Under a toy robot, four AA cells lie in a holder that opens downward, and this part keeps them in and children's fingers out; measure from the middle of its front edge, y rearward and z up from the belly's outer face. The opening is 69.8 mm wide and runs from y −0.4 to 66.4, with ledges 1.6 mm up that leave 64.6 mm between them, a 21.6 mm wide slot at the front for hooking in, and a 13.8 mm wide, 3.8 mm deep pocket round y 69.5, from which a 7.2 mm wide hole runs on up to an M3 insert at z 6.9; ahead of y 5 the belly curves up at R32.5. The cells' undersides are at z 3.9, a child may push with 60 N from below, the screw must stay with the part when undone, and we build 50 robots a year.

This is a piece of the belly's skin, so it follows the curve at the front and is sintered in PA12, 1.6 mm thick but for the front edge, where the curve leaves 1.2 mm. One screw should be enough. A tongue 20 mm wide reaches 4 mm forward, 3.6 mm of it over the edge of the opening, and the door swings shut about it.

At the rear an ear 13 mm wide carries the screw. It is 3.8 mm thick, so a 2.4 mm sink hides the pan head and leaves 1.4 mm under it; the 3.6 mm hole suits a captive screw with a retaining washer. A rib along the rear edge roots the ear. Ramps of 1.5 mm on the inner rear edges draw the door forward as it closes.

Two cross ribs, 30 mm apart, end at z 3.5, 0.4 mm under the cells. They keep the cells in their holder. Under a 60 N push they land on the cells, so the thin skin doesn't have to carry the load alone.

CAD program (FreeCAD, mm):

```python
"""Battery door. The origin is the middle of the robot's axle; the brief's datum lies at y = -41, z = -53.8."""

import math
import FreeCAD as App
import Part
from FreeCAD import Vector

REAR_Y = 69
TUB_W, CHIN_Y, CHIN_Z, CHIN_R = 101, -36, -21.3, 32.5
FLOOR_Z = CHIN_Z - CHIN_R
WALL, PLAY = 1.6, 0.4  # the play outlasts the printers' 0.3
M3_CLEAR = 3.6
PAD_T, SINK_D, SINK = 3.8, 6.2, 2.4  # M3 pan heads lie flush
HOLDER_Y = -8.5
HOLDER_Z = -34.2
HOLDER_W = 63
HOLDER_T = 1.4
HOLDER_SCREWS = 30
CELL_D = 14.3
CELL_PITCH = 15
CELL_Z = HOLDER_Z - HOLDER_T - CELL_D / 2
DOOR_W = 69
DOOR_Y = (-41, 25)
DOOR_EAR = 13
DOOR_RIB = 3
DOOR_RAMP = 1.5
TONGUE_W = 20
TONGUE_L = 4
TONGUE = [(0, 0), (2.2, 0), (2.2, 0.6), (0.6, 2.2), (-TONGUE_L, 3.2), (-TONGUE_L, 1.7), (0, 0.7)]  # from the door's inner front edge
DOOR_SCREW_Y = 28.5


def belly():
    """The lower part of the body, with its round chin in front."""
    s = CHIN_R * math.sqrt(0.5)
    front = Vector(-TUB_W / 2, CHIN_Y - CHIN_R, CHIN_Z)
    bottom = Vector(-TUB_W / 2, CHIN_Y, FLOOR_Z)
    chin = Part.Arc(front, Vector(-TUB_W / 2, CHIN_Y - s, CHIN_Z - s), bottom).toShape()
    rest = Part.makePolygon([
        bottom,
        Vector(-TUB_W / 2, REAR_Y, FLOOR_Z),
        Vector(-TUB_W / 2, REAR_Y, CHIN_Z),
        front,
    ])
    return Part.Face(Part.Wire([chin] + rest.Edges)).extrude(Vector(TUB_W, 0, 0))


# Part of the belly's skin, with a tongue in front and an ear for its screw
plate = Part.makeBox(DOOR_W, DOOR_Y[1] - DOOR_Y[0], WALL, Vector(-DOOR_W / 2, DOOR_Y[0], FLOOR_Z))
plate = plate.makeFillet(2, [e for e in plate.Edges if abs(e.Length - WALL) < 1e-6])

# the ear, rooted in a rib along the rear edge
r = DOOR_EAR / 2
sides = Part.makePolygon([Vector(x, y, FLOOR_Z) for x, y in [
    (r, DOOR_SCREW_Y),
    (r, DOOR_Y[1]),
    (HOLDER_W / 2, DOOR_Y[1]),
    (HOLDER_W / 2, DOOR_Y[1] - DOOR_RIB),
    (-HOLDER_W / 2, DOOR_Y[1] - DOOR_RIB),
    (-HOLDER_W / 2, DOOR_Y[1]),
    (-r, DOOR_Y[1]),
    (-r, DOOR_SCREW_Y),
]])
tip = Part.Arc(
    Vector(-r, DOOR_SCREW_Y, FLOOR_Z),
    Vector(0, DOOR_SCREW_Y + r, FLOOR_Z),
    Vector(r, DOOR_SCREW_Y, FLOOR_Z),
).toShape()
ear = Part.Face(Part.Wire(sides.Edges + [tip])).extrude(Vector(0, 0, PAD_T))
ramps = [
    e for e in ear.Edges
    if all(v.Z > FLOOR_Z + PAD_T - 1e-6 and v.Y > DOOR_Y[1] - 1e-6 for v in e.Vertexes)
]
ear = ear.makeChamfer(DOOR_RAMP, ramps)  # ramps that draw the door forward as it shuts

points = [Vector(-TONGUE_W / 2, DOOR_Y[0] + y, FLOOR_Z + WALL + z) for y, z in TONGUE]
tongue = Part.Face(Part.makePolygon(points + points[:1])).extrude(Vector(TONGUE_W, 0, 0))

# ribs that keep the cells in their holder
rib_l = 3.5 * CELL_PITCH
rib_h = CELL_Z - CELL_D / 2 - PLAY - FLOOR_Z
ribs = [
    Part.makeBox(rib_l, WALL, rib_h, Vector(-rib_l / 2, y - WALL / 2, FLOOR_Z))
    for y in (HOLDER_Y - HOLDER_SCREWS / 2, HOLDER_Y + HOLDER_SCREWS / 2)
]

door = plate.multiFuse([ear, tongue] + ribs).removeSplitter()
door = door.common(belly())

screw = Vector(0, DOOR_SCREW_Y, FLOOR_Z - 1)
door = door.cut(Part.makeCylinder(M3_CLEAR / 2, PAD_T + 2, screw))
door = door.cut(Part.makeCylinder(SINK_D / 2, SINK + 1, screw))

result = door.removeSplitter()
Part.show(result)
```
